A cylinder barrel is needed for a compact air slide, 1,500 a year. Rubber lip seals of 25.4 mm nominal diameter run in it at up to 1.2 m/s, on filtered air at 10 bar at most.

With one end face as datum, the end blocks seat at 0 and at 78 mm. Each enters the bore with a 25.3 mm spigot, 4.5 mm long, carrying an O-ring of 1.78 mm cord centred 2.25 mm inside. The seals and O-rings are pushed in from the ends at assembly. Four tie rods clamp the blocks onto the barrel with 5.3 kN in total. They stand on a 26.2 mm square around it and measure 4.15 mm over their threads, so anything wider than 32.9 mm touches them. The barrel must keep the end blocks square to each other.

Pressure hardly matters here. With a 32 mm outside diameter the wall is 3.3 mm, and 10 bar stresses it to 1 × 12.7 / 3.3 = 3.8 MPa. The wall earns its thickness at the ends, where the blocks seat: 5.3 kN on about 248 mm² is 21 MPa. The outside clears the tie-rod threads by 0.45 mm.

The bore is the working surface. I start from drawn 6061-T6 tube, bore it to 25.45 mm and face both ends square to the bore. Bare aluminium would wear under the seals, so the tube is hard anodised, 0.05 mm thick. Half of that coating stands above the old surface, which closes the bore to 25.4 mm. The coating comes out rough, so the bore is polished afterwards.

Each mouth opens by 0.6 mm on the radius over 1.2 mm of length. That eases seals and O-rings past the edge, and it stops short of the O-ring's middle, 2.25 mm inside.

The model, in CadQuery:

```python
"""Tube."""

import cadquery as cq

BORE = 25.4  # 1 in
TUBE_OD, TUBE_L = 32, 78
TUBE_LEAD, TUBE_LEAD_L = 0.6, 1.2  # eases the seals in

inner, outer = BORE / 2, TUBE_OD / 2
tube = (
    cq.Workplane("XZ")
    .polyline([
        (inner + TUBE_LEAD, 0), (outer, 0), (outer, TUBE_L), (inner + TUBE_LEAD, TUBE_L),
        (inner, TUBE_L - TUBE_LEAD_L), (inner, TUBE_LEAD_L)])
    .close()
    .revolve(360, (0, 0, 0), (0, 1, 0))
)

result = tube
```
